Four of these hold up the vibration-damped deck of a drone's flight controller, at the corners of a 118 x 68 mm rectangle on a 2 mm hub plate. From below, an M3 screw enters 6 mm through the plate. On top sits a soft damper 12 mm high, with an M3 stud 6 mm long, and the deck rests on the dampers. Cables cross the plate up to 30 mm above its surface and must not touch the deck, or they would carry vibration to it. Deck and controller weigh 85 g together, and each damper's stiffness is 0.35 N/mm. The bay is sheltered but not dry. Plan for 80 a year.

Cables set the length. With the 12 mm damper on top, a 25 mm post puts the deck 37 mm above the plate, 7 mm clear of the highest lead.

A plain 6 mm round of 6061 is enough, turned to length and anodised. Each end has an M3 thread 8 mm deep, so screw and stud, both 6 mm, seat before they reach its end. The drilled holes leave about 4 mm of solid metal between them, and the wall around the threads is 1.5 mm.

All the softness should be in the dampers. As a cantilever the post has 3EI/L³ = 3 x 69,000 x 64 / 25³, about 840 N/mm, some 2,400 times a damper's stiffness, so it does not shift the tuning. The 85 g load hardly stresses it. Both ends are alike, so it cannot be fitted upside down.

The part in CadQuery (millimetres):

```python
"""Deck post."""

import math
import cadquery as cq

PITCH = {2: 0.4, 2.5: 0.45, 3: 0.5, 4: 0.7, 8: 0.75}
POST_THREAD = 8
LEAD_IN = 0.3
TRAY_POST_D = 6
DECK_POST_L = 25


def drilled_depth(d, thread):
    return thread + 3 * PITCH[d] + 0.5


def tapped_hole(d, thread):
    """A blind tapped hole down from z = 0, with its drilled end and point."""
    core, deep = (d - PITCH[d]) / 2, drilled_depth(d, thread)
    return (
        cq.Workplane("XZ")
        .polyline([(0, 0), (d / 2, 0), (d / 2, -thread), (core, -thread), (core, -deep), (0, -deep - core * math.tan(math.radians(20)))])
        .close()
        .revolve(360, (0, 0, 0), (0, 1, 0))
    )


length = DECK_POST_L
hole = tapped_hole(3, POST_THREAD)

result = (
    cq.Workplane("XY")
    .circle(TRAY_POST_D / 2)
    .extrude(length)
    .faces("|Z")
    .edges()
    .chamfer(LEAD_IN)
    .cut(hole.translate((0, 0, length)))
    .cut(hole.rotate((0, 0, 0), (1, 0, 0), 180))
)
```
